- Tread of a robot vacuum's drive wheel, for hard floors, short rugs and 15 mm sills.
- Neighbour: a moulded ABS hub, 15 mm wide. Its rim has radius 29.5 mm at the middle and 29.35 mm at the edges, with a rib 0.8 mm high and 1.6 to 2 mm wide round the middle.
- The axle runs 32.5 mm above the floor; this height sets the robot's ground clearance.
- Wheel well: 34.5 mm radius, and 9 mm from the wheel's middle plane to the outer wall.
- Load: 12.3 N on the wheel. The stalled motor gives 0.46 N m.
- It must not creep round the hub or come off sideways.
- Dust, and a film of water from mopping.
- Quantity: 100,000 a year.

Grip on damp floors calls for a soft tread, and a stalled motor must not turn it on the hub. TPE moulded straight over the finished ABS hub does both, and leaves no ring to stretch on by hand. Stall puts 0.46 / 0.0295, about 16 N, on a bond of some 2,780 mm². That is under 0.01 MPa, so a TPE grade made to bond to ABS has ample reserve. The hub's rib locks the tyre sideways.

The tread is 3 mm thick beside the rib and 2.2 mm over it, for the 65 mm diameter. Its shoulders fall away by 0.8 mm.

Each side has 24 grooves, 2.8 mm wide and about 1.2 mm deep, which give edges to catch a sill. They stop at the middle plane and the two sides are staggered by half a pitch, so there is always a block near the floor. As they run out to the sides, the two mould halves form them without slides.

The part in CadQuery (millimetres):

```python
"""Tyre."""

import cadquery as cq

DRAFT = 1
WHEEL_D = 65
WHEEL_W = 15
TYRE_T = 3
TREAD_BLOCKS = 24

HUB_R = WHEEL_D / 2 - TYRE_T


def turned(points):
    """A profile of (r, z), revolved about z."""
    return cq.Workplane("XZ").polyline(points).close().revolve(360, (0, 0, 0), (0, 1, 0))


def make_tyre():
    r, w, pitch = WHEEL_D / 2, WHEEL_W / 2, 360 / TREAD_BLOCKS
    tyre = turned([
        (HUB_R - 0.15, -w), (r - 0.8, -w), (r - 0.05, -w + 1), (r, 0),
        (r - 0.05, w - 1), (r - 0.8, w), (HUB_R - 0.15, w), (HUB_R, 1),
        (HUB_R + 0.8, 0.8), (HUB_R + 0.8, -0.8), (HUB_R, -1),
    ])
    lower = (
        cq.Workplane("XY", origin=(0, 0, -w))
        .polarArray(r - 0.15, -pitch / 4, 360, TREAD_BLOCKS)
        .rect(2.3, 2.8)
        .extrude(w, taper=DRAFT)
    )
    upper = lower.mirror("XY").rotate((0, 0, 0), (0, 0, 1), pitch / 2)
    return tyre.cut(lower).cut(upper)


result = make_tyre()
```
